Job: the soft pad that the fingers press on a dog-nail clipper. Each tool has two, one per handle, and one shape should serve both, so 400,000 a year.

Datum is the tool's pivot axis, with y toward the jaws, x outward, and z = 0 at the handle's mid-thickness. The pad sits on the outer side of a PP core from about y = -32 to -121, and finishes flush with it; the handle there is 11 to 13 mm thick.

Under the pad, the core is a rib 8 mm thick round a steel tang (z 0 to 2.8). The rib has 2.5 mm holes down to the steel on both sides at (13.3, -47), (14.4, -66), (13.6, -85) and (9, -108). Two more go right through at (15.1, -97) and (14.1, -102).

The hand squeezes with 150 N, often wet. The pad must not peel or creep.

TPE of about 60 Shore A bonds to PP and grips when wet, so the pad is moulded directly over the core. No glue or fitting is needed.

It wraps the rib on the outside and on both faces, about 2 mm thick over the faces near mid-length. The edge ends against a step in the core instead of thinning to a feather that would lift.

The bond isn't left to work alone. The material fills the eight blind holes and runs through the two open ones, which tie the front and back of the pad together.

Five shallow scallops along the outer side, bulging 0.4 to 1.7 mm, give the fingers something to bear against. At 150 N over roughly 88 x 12 mm the pressure is only 0.14 MPa.

The pad is symmetrical about z = 0 except where it meets the tang. The same piece, turned over, fits the opposite handle. Its walls have 1.5° of draft.

CAD program (CadQuery, mm):

```python
"""Grip."""

from math import radians, sin, tan
import cadquery as cq

BLADE_T = 2.8
SHANK = [(12.7, -0.5, 80), (6.9, 17.8, 0.8)]
NOTCH = [(3.9, 18.9, 4), (1, 24.2, 6), (3.4, 29, 4)]
JAW = [(5.7, 30.4, 1), (4.6, 33.3, 1.5), (0, 34, 13), (-4.9, 32.3, 1.5)]
HEEL = [(-15.5, -11.1, 1.2), (-9.6, -8.1, 4), (1.2, -11, 4)]  # meets the other handle's nose when open
TANG = [(4.2, -17, 2), (2.6, -24.2, 1.5), (12.7, -27.8, 2), (8.4, -40.3, 2), (3.6, -41, 1.5), (8.5, -65, 80), (8.4, -88, 80),
        (2.6, -117, 10), (5.4, -130, 2), (10.2, -130, 2), (10.2, -112, 30), (12.7, -95, 20), (16, -87, 8), (16.5, -62, 30), (15.3, -46, 8),
        (20.5, -35, 8), (21.2, -25, 8)]  # hooks round the spring pocket, and runs to the handle's end, which keeps the core from shrinking
HANDLE_T, TAPER = 13.2, 0.5  # thickness at the pivot, and the degrees by which each face falls toward the end
CROWN = [(0, 0), (0.05, 0.35), (0.14, 0.62), (0.32, 0.83), (0.6, 0.95), (1, 1)]  # share of the way in, share of the height
TOP = [(20.9, -15.7, 17.8, -17.4), (6.8, -19, 6.8, -20)]
NOSE = [(2.4, -15, 3, -17.6), (1, -14.9, 2.2, -17.6), (0.3, -16.2, 1.7, -18.4)]
INNER = [(0.3, -38.5, 1.7, -37.5), (1.3, -41.5, 3.6, -40.5), (2.9, -47, 5.3, -47), (5, -58, 7.4, -58), (6, -75, 8.4, -75),
         (5.2, -88, 7.7, -88), (3.3, -100, 5.8, -100), (0.2, -114, 2.7, -114)]
HIP = [(0, -116.5, 2.5, -116.5), (0.2, -119, 2.7, -119)]  # the handles meet here when shut
END = [(4, -132.3, 6.3, -131), (7.8, -135.4, 7.6, -132.2), (11.7, -132.7, 8.8, -131)]
VALLEYS = [(15.5, -121, 11.3, -120.5), (17.7, -109.5, 12.8, -109), (19.7, -98, 14, -97.5), (20.6, -86, 14.8, -86),
           (20.9, -73.5, 15.1, -73.5), (20.3, -61, 14.6, -61)]
SCALLOPS = [0.4, 0.9, 1.2, 1.5, 1.7]  # bulge between two valleys
NECK = [(21.1, -57.5, 14.5, -57.5), (19.9, -52.5, 14.2, -52.5), (19.2, -49, 14.3, -48.5), (19.9, -45.5, 15.2, -44.5),
        (22.5, -41, 17.6, -40), (25.2, -36, 20.4, -35.5), (24.8, -31.5, 20.8, -31.8)]
SEAM = [(27, -31.4), (24.7, -32), (20.8, -33.7), (16.8, -36.8), (14, -40), (11.8, -44.2), (11.1, -49), (12, -59), (12.5, -73),
        (11.1, -88), (8.9, -96.7), (6.7, -105), (7.2, -110), (10, -116), (12.7, -118.8), (15.5, -120.5), (18, -121.5)]
SLEEVE_T, SLEEVE = 8, [(8, -40, 0), (4, -123, 0), (10.3, -123, 0), (18.3, -96, 80), (19.1, -72, 100), (16.8, -46, 8),
                       (22.8, -35.5, 3), (21, -29, 0)]  # the core round the tang, under the grip
SUPPORT_D, SUPPORTS = 2.5, [(13.3, -47), (14.4, -66), (13.6, -85), (9, -108)]  # pairs of mould pins pinch the tang here; the grip fills their holes
KEY_D, KEYS = 2.5, [(15.1, -97), (14.1, -102)]  # beside the tang, the grip runs through the core
DRAFT = 1.5


def rounded(corners):
    """A closed outline through corners (x, y, radius)."""
    points = [cq.Vector(x, y) for x, y, _ in corners]
    outline = cq.Workplane("XY")
    for i, (x, y, radius) in enumerate(corners):
        corner = points[i]
        back = (points[i - 1] - corner).normalized()
        ahead = (points[(i + 1) % len(points)] - corner).normalized()
        half = back.getAngle(ahead) / 2
        start = corner + back * (radius / tan(half))
        outline = outline.lineTo(start.x, start.y) if i else outline.moveTo(start.x, start.y)
        if radius:
            middle = corner + (back + ahead).normalized() * (radius / sin(half) - radius)
            end = corner + ahead * (radius / tan(half))
            outline = outline.threePointArc((middle.x, middle.y), (end.x, end.y))
    return outline.close()


def blade_form():
    return rounded(SHANK + NOTCH + JAW + HEEL + TANG).extrude(BLADE_T)


def handle_form():
    """Core and grip as one body."""
    sections = []
    for inward, rise in CROWN:
        top, nose, inner, hip, end, valleys, neck = ([(x + inward * (u - x), y + inward * (v - y)) for x, y, u, v in rows]
                                                     for rows in (TOP, NOSE, INNER, HIP, END, VALLEYS, NECK))
        section = (
            cq.Workplane("XY")
            .transformed(rotate=(rise * TAPER, 0, 0), offset=(0, 0, rise * HANDLE_T / 2))
            .moveTo(*neck[-1])
            .lineTo(*top[0])
            .lineTo(*top[1])
            .lineTo(*nose[0])
            .threePointArc(nose[1], nose[2])
            .lineTo(*inner[0])
            .lineTo(*inner[1])
            .spline(inner[2:], includeCurrent=True)
            .spline([*hip, end[0]], includeCurrent=True)
            .threePointArc(end[1], end[2])
            .lineTo(*valleys[0])
        )
        for valley, bulge in zip(valleys[1:], SCALLOPS):
            section = section.sagittaArc(valley, -bulge * (1 - 0.9 * inward))
        sections.append(section.spline(neck, includeCurrent=True).close().val())
    return cq.Workplane(obj=cq.Solid.makeLoft(sections)).mirror("XY", union=True)


def grip_room():
    """All that lies outside the seam, less the core's sleeve."""
    middle, reach = (SEAM[0][1] + SEAM[-1][1]) / 2, (SEAM[0][1] - SEAM[-1][1]) / 2
    sections = []
    for z in (0, HANDLE_T / 2):
        lean = z * tan(radians(DRAFT))
        seam = [(x - lean, y + lean * (y - middle) / reach) for x, y in SEAM]
        section = cq.Workplane("XY", origin=(0, 0, z)).spline(seam).lineTo(seam[0][0], seam[-1][1]).close()
        sections.append(section.val())
    room = cq.Workplane(obj=cq.Solid.makeLoft(sections))
    room = room.cut(rounded(SLEEVE).extrude(SLEEVE_T / 2, taper=DRAFT))
    for spots, d in ((SUPPORTS, SUPPORT_D), (KEYS, KEY_D)):
        pin = cq.Solid.makeCone(d / 2, d / 2 + SLEEVE_T / 2 * tan(radians(DRAFT)), SLEEVE_T / 2)
        room = room.union(cq.Workplane("XY").pushPoints(spots).eachpoint(lambda loc: pin.moved(loc)))
    return room.mirror("XY", union=True)


result = handle_form().intersect(grip_room()).cut(blade_form())
```
